Slats on a roller chain, one every 38.1 mm, form the belt of a spiral conveyor; cartons up to 400 mm wide ride 33 mm above the chain's pins, and a slat's 42 N (112 kg/m) may all lie on one half. Each sits on two 5.96 mm pins, 19.05 mm apart, that stand 2.1 mm out of links 22.8 mm wide; the leading pin may run on to a bearing 42 mm from the middle, or there is a side bearing from 17.9 mm out and a tab 9.6 mm below the pins. The belt turns sideways at 650 mm radius, with no through gap over 2 mm, and over sprockets at 66.7 mm; tracks 18.2 mm above the pins, 54 to 62 mm out, and strips 16.5 mm above them, 188 to 232 mm out, may catch a tilted slat; 255,200 a year.

At 255,200 a year the slat is injection moulded, in glass-filled nylon that lets its legs spring. The trailing pins are only stubs, so closed eyes fit over them: ramps spread the legs, and the eyes then hold the slat down under a one-sided load. The leading pin may be long, so its seat is open below, with a 0.5 mm barb on a finger freed by a slit.

The deck is 406 mm wide. Its front sweeps back from 34.5 mm depth in the middle to 25 mm at the ends, which leaves 1.2 mm between inner ends on the curve. The outer ends open to 25 mm there, and a lip covers that with 0.5 mm to spare. The lip droops to clear the next deck where the belt leaves a sprocket.

A rib reaches 11 mm below the deck and passes 0.8 mm above the tracks. With the load on one half, and before a track helps, it sees 35 N x 85 mm / 150 mm³ = 20 N/mm² beside the legs. Runners under the ends meet the strips.

CAD program (FreeCAD, mm):

```python
"""Slat. A deck with a straight back and a front that sweeps back to both ends, a rib under that, a straight-edged lip that runs under the next deck, and four legs
that snap over the chain's pins. On the tangents a runner under each end finds the wear strips. grip: with two slots for a friction insert."""

import FreeCAD as App
import Part
from FreeCAD import Vector
from math import degrees, radians, sin, sqrt, tan

CHAIN_PITCH = 19.05
CHAIN_OUTER = 22.8
CHAIN_PIN = 5.96
PIN_REACH = 2.1
SLAT_W = 406
DECK_Z, DECK_T, DECK_REAR, DECK_MID, DECK_END, DECK_NOSE_R = 33, 3, -18, 34.5, 25, 100
LIP_Z, LIP_T, LIP_KNEE, LIP_TIP, LIP_TIP_Z, LIP_TIP_T = 24, 2.5, 24.5, 32.5, 20.3, 1.5  # the lip droops to clear the next deck on a sprocket
NOTCH_X, NOTCH_Y, NOTCH_R = 43, 21.5, 3  # in the lip, for the next slat's legs
LIP = [(0, LIP_Z, LIP_T), (LIP_KNEE, LIP_Z, LIP_T), (LIP_TIP, LIP_TIP_Z, LIP_TIP_T)]
RIB_Z, RIB_T, RIB_FULL, RIB_END, ROOT_R = 19, 3, 70, 165, 0.8
LUG_X, LUG_T, LUG_W, LUG_Z, LUG_BARB = CHAIN_OUTER / 2, 3, 30.5, -5, 0.5
LUG_GAP_Y, LUG_DRAFT, EYE_LEG_Z, EYE_RAMP, EYE_PLAY = (-3, -0.5), 0.6, -9, 5, 0.1
LUG_SLIT, LUG_SLIT_Z, WEB_T, WEB_X, WEB_Y = 2, 14, 2.2, 33, 1
DECK_CHAMFER, SEAM_W, SEAM_DEPTH, LATCH_X, LATCH_Y = 0.6, 1.2, 1.6, 3.5, (4, 12)
KEEL_X, KEEL_T = (-3, 6.5), 0.8  # under the seam
RUNNER_X, RUNNER_Y = 198, (12, 25)  # sole under each end of the lip
PAD_X = 66
PAD_Y = 4.5
PAD_L = 35
PAD_W = 6
PAD_RIM = 1
DRAFT = 1
X, Y, Z = Vector(1, 0, 0), Vector(0, 1, 0), Vector(0, 0, 1)
SIDES = (-1, 1)


def corner_runs(points, inset=0, z=0):
    """The corners of a counterclockwise outline, moved inward: one point each, or the three points of an arc."""
    corners, runs = [Vector(p[0], p[1], z) for p in points], []
    for k, p in enumerate(points):
        here = corners[k]
        back, on = (corners[k - 1] - here).normalize(), (corners[(k + 1) % len(points)] - here).normalize()
        n1, n2 = back.cross(Z), Z.cross(on)
        if len(p) == 2:
            runs.append([here + (n1 + n2) * (inset / (1 + n1.dot(n2)))])
            continue
        half = back.getAngle(on) / 2
        runs.append([
            here + back * (p[2] / tan(half)) + n1 * inset,
            here + (back + on).normalize() * (p[2] / sin(half) - p[2]) + (n1 + n2).normalize() * inset,
            here + on * (p[2] / tan(half)) + n2 * inset,
        ])
    return runs


def outline(points, inset=0, z=0):
    """A face through corners (u, v) or rounded corners (u, v, radius)."""
    runs, edges = corner_runs(points, inset, z), []
    for run, following in zip(runs, runs[1:] + runs[:1]):
        if len(run) == 3:
            edges.append(Part.Arc(*run).toShape())
        if (run[-1] - following[0]).Length > 1e-6:
            edges.append(Part.makeLine(run[-1], following[0]))
    return Part.Face(Part.Wire(edges))


def rect(u0, u1, v0, v1, radius=0):
    return [(u, v, radius) if radius else (u, v) for u, v in ((u0, v0), (u1, v0), (u1, v1), (u0, v1))]


def prism(axis, points, start, end):
    """Extrudes an outline along an axis; it is given in (y, z) for "x", (x, z) for "y" and (x, y) for "z"."""
    turn, way = {
        "x": (App.Rotation(Vector(1, 1, 1), 120), X),
        "y": (App.Rotation(X, 90), Y),
        "z": (App.Rotation(), Z),
    }[axis]
    face = outline(points)
    face.Placement = App.Placement(way * start, turn)
    return face.extrude(way * (end - start))


def drafted(points, start, end, draft=DRAFT):
    """Extrudes an outline in (x, y) from one height to another, narrowing by the draft."""
    inset = abs(end - start) * tan(radians(draft))
    base, tip = corner_runs(points, 0, start), corner_runs(points, inset, end)
    faces = [outline(points, 0, start), outline(points, inset, end)]
    for a, b, a_next, b_next in zip(base, tip, base[1:] + base[:1], tip[1:] + tip[:1]):
        if len(a) == 3:
            arc = Part.Arc(*a).toShape()
            faces.append(Part.makeLine(a[0], b[0]).revolve(arc.Curve.Center, arc.Curve.Axis, degrees(arc.LastParameter - arc.FirstParameter)))
        faces.append(Part.Face(Part.makePolygon([a[-1], a_next[0], b_next[0], b[-1], a[-1]])))
    return Part.Solid(Part.Shell(faces))


def deck_edge(x):
    """The deck's front edge, x from its middle."""
    return DECK_REAR + DECK_MID + (DECK_END - DECK_MID) * abs(x) / (SLAT_W / 2)


def snap_seats():
    """In (y, z), for two pins of the ANSI 60 chain: a closed eye that holds the slat down under a one-sided load,
    and for the pin that carries the bearings an open seat with a barbed finger."""
    r = CHAIN_PIN / 2 + 0.02
    eye = Part.makeCylinder(CHAIN_PIN / 2 + EYE_PLAY, 2 * WEB_X, Vector(-WEB_X, -CHAIN_PITCH / 2, 0), X)

    def at(y, z):
        return Vector(-WEB_X, CHAIN_PITCH / 2 + y, z)

    w, top, round_r = LUG_SLIT / 2, LUG_SLIT_Z, 0.8
    slit_z = sqrt(r**2 - w**2)
    finger = r - LUG_BARB
    finger_z = -sqrt(r**2 - finger**2)
    bulge = round_r * (1 - sqrt(0.5))
    edges = [
        Part.Arc(at(-r, 0), at(-r * sqrt(0.5), r * sqrt(0.5)), at(-w, slit_z)).toShape(),
        Part.makeLine(at(-w, slit_z), at(-w, top - round_r)),
        Part.Arc(at(-w, top - round_r), at(-w + bulge, top - bulge), at(-w + round_r, top)).toShape(),
        Part.makeLine(at(-w + round_r, top), at(w - round_r, top)),
        Part.Arc(at(w - round_r, top), at(w - bulge, top - bulge), at(w, top - round_r)).toShape(),
        Part.makeLine(at(w, top - round_r), at(w, slit_z)),
        Part.Arc(at(w, slit_z), at(r, 0), at(finger, finger_z)).toShape(),
    ]
    mouth = [(finger, finger_z), (finger, LUG_Z / 2), (r + LUG_BARB, LUG_Z), (-r - LUG_BARB, LUG_Z), (-r, LUG_Z / 2), (-r, 0)]
    edges += [Part.makeLine(at(*a), at(*b)) for a, b in zip(mouth, mouth[1:])]
    seat = Part.Face(Part.Wire(edges)).extrude(X * (2 * WEB_X))
    return eye, seat


def pad_outline(side, grow=0):
    """Of one pad of a friction insert."""
    long, wide = PAD_L / 2 + grow, PAD_W / 2 + grow
    return rect(side * PAD_X - long, side * PAD_X + long, PAD_Y - wide, PAD_Y + wide, wide - 0.5)


def seam_outline():
    (near, far), corners = LATCH_Y, []
    for s in SIDES:
        x = s * SEAM_W / 2
        corners += [(x, DECK_REAR - 1), (x, near - x), (LATCH_X + x, near - x), (LATCH_X + x, far + x), (x, far + x), (x, LIP_TIP)][::s]
    return corners


grip = False

end, under = SLAT_W / 2, DECK_Z - DECK_T
flare = (LIP_Z - RIB_Z) * tan(radians(DRAFT))
foot = end + flare


def front(back=0, reach=end):
    return [(reach, deck_edge(reach) - back), (0, deck_edge(0) - back, DECK_NOSE_R - back), (-reach, deck_edge(reach) - back)]


def level(shape, z):
    return [e for e in shape.Edges if all(abs(v.Z - z) < 0.01 for v in e.Vertexes)]


# deck and lip, cut to length together
half = [(end + 1, deck_edge(end) - 1), (end + 1, LIP_TIP), (NOTCH_X, LIP_TIP), (NOTCH_X, NOTCH_Y, NOTCH_R)]
lips = prism("z", [(0, deck_edge(0) - 1), *half, *[(-x, *rest) for x, *rest in half[::-1]]], RIB_Z, DECK_Z)
lips = lips.common(prism("x", [(y, z) for y, z, _ in LIP] + [(y, z + t) for y, z, t in LIP[::-1]], -SLAT_W, SLAT_W))
p = drafted(front(0, end + 5) + [(-end - 5, DECK_REAR), (end + 5, DECK_REAR)], LIP_Z, DECK_Z)
p = p.fuse(lips).common(drafted(rect(-foot, foot, -SLAT_W, SLAT_W), RIB_Z, DECK_Z)).removeSplitter()
p = p.makeChamfer(DECK_CHAMFER, level(p, DECK_Z))
p = p.makeFillet(ROOT_R, [e for e in level(p, LIP_Z + LIP_T) if abs(e.CenterOfMass.y - deck_edge(e.CenterOfMass.x)) < 0.25])

# rib, with the hollow behind it
rib = drafted(front(0, RIB_END + 1) + [(-RIB_END - 1, 1), (RIB_END + 1, 1)], LIP_Z, RIB_Z)
for s in SIDES:
    rib = rib.cut(prism("y", [(s * RIB_FULL, RIB_Z), (s * RIB_END, LIP_Z), (s * end, LIP_Z), (s * end, RIB_Z)], 0, LIP_KNEE))
p = p.fuse(rib).removeSplitter()
p = p.cut(drafted(front(RIB_T - flare, end + 5) + [(-end - 5, -DECK_MID), (end + 5, -DECK_MID)], RIB_Z, under))

heel, toe = deck_edge(end) - 0.5, LIP_TIP - 0.5
toe_z = LIP_Z + (LIP_TIP_Z - LIP_Z) * (toe - LIP_KNEE) / (LIP_TIP - LIP_KNEE)
for s in SIDES:
    runner = prism("x", [(heel, LIP_Z + 1), (RUNNER_Y[0], RIB_Z, 1.5), (RUNNER_Y[1], RIB_Z, 15), (toe, toe_z + 0.1), (LIP_KNEE, LIP_Z + 1)], 0, s * end)
    runner = runner.common(drafted(rect(*sorted((s * RUNNER_X, s * (RUNNER_X + WEB_T))), 0, LIP_TIP), LIP_Z + 2, RIB_Z - 1))
    p = p.fuse(runner)

p = p.fuse(drafted(rect(-WEB_X, WEB_X, WEB_Y, WEB_Y + WEB_T), under, RIB_Z)).removeSplitter()
for s in SIDES:
    p = p.cut(prism("y", [(s * (LUG_X + LUG_T + 2), RIB_Z), (s * WEB_X, under - 1), (s * WEB_X, RIB_Z)], 0, WEB_Y + 2 * WEB_T))
    for span, tip in (((-LUG_W / 2, LUG_GAP_Y[0]), EYE_LEG_Z), ((LUG_GAP_Y[1], LUG_W / 2), LUG_Z)):
        p = p.fuse(drafted(rect(*sorted((s * LUG_X, s * (LUG_X + LUG_T))), *span), under, tip, LUG_DRAFT))
    p = p.cut(prism("y", [(s * LUG_X, EYE_LEG_Z + EYE_RAMP), (s * (LUG_X + PIN_REACH), EYE_LEG_Z), (s * LUG_X, EYE_LEG_Z)], -LUG_W, sum(LUG_GAP_Y) / 2))
p = p.removeSplitter()
p = p.makeFillet(ROOT_R, [e for e in level(p, under) if e.CenterOfMass.y > DECK_REAR + 1 and abs(e.CenterOfMass.x) < RIB_END])
for seat in snap_seats():
    p = p.cut(seat)
p = p.fuse(drafted(rect(*KEEL_X, DECK_REAR + 1, deck_edge(0) - RIB_T / 2), under, under - KEEL_T))
p = p.cut(drafted(seam_outline(), DECK_Z, DECK_Z - SEAM_DEPTH))
p = p.cut(drafted(rect(-SEAM_W / 2, SEAM_W / 2, deck_edge(0) - 1, LIP_TIP), DECK_Z, LIP_Z))
for s in SIDES * grip:
    p = p.cut(drafted(pad_outline(s, -PAD_RIM), DECK_Z, under))

result = p.removeSplitter()
Part.show(result)
```
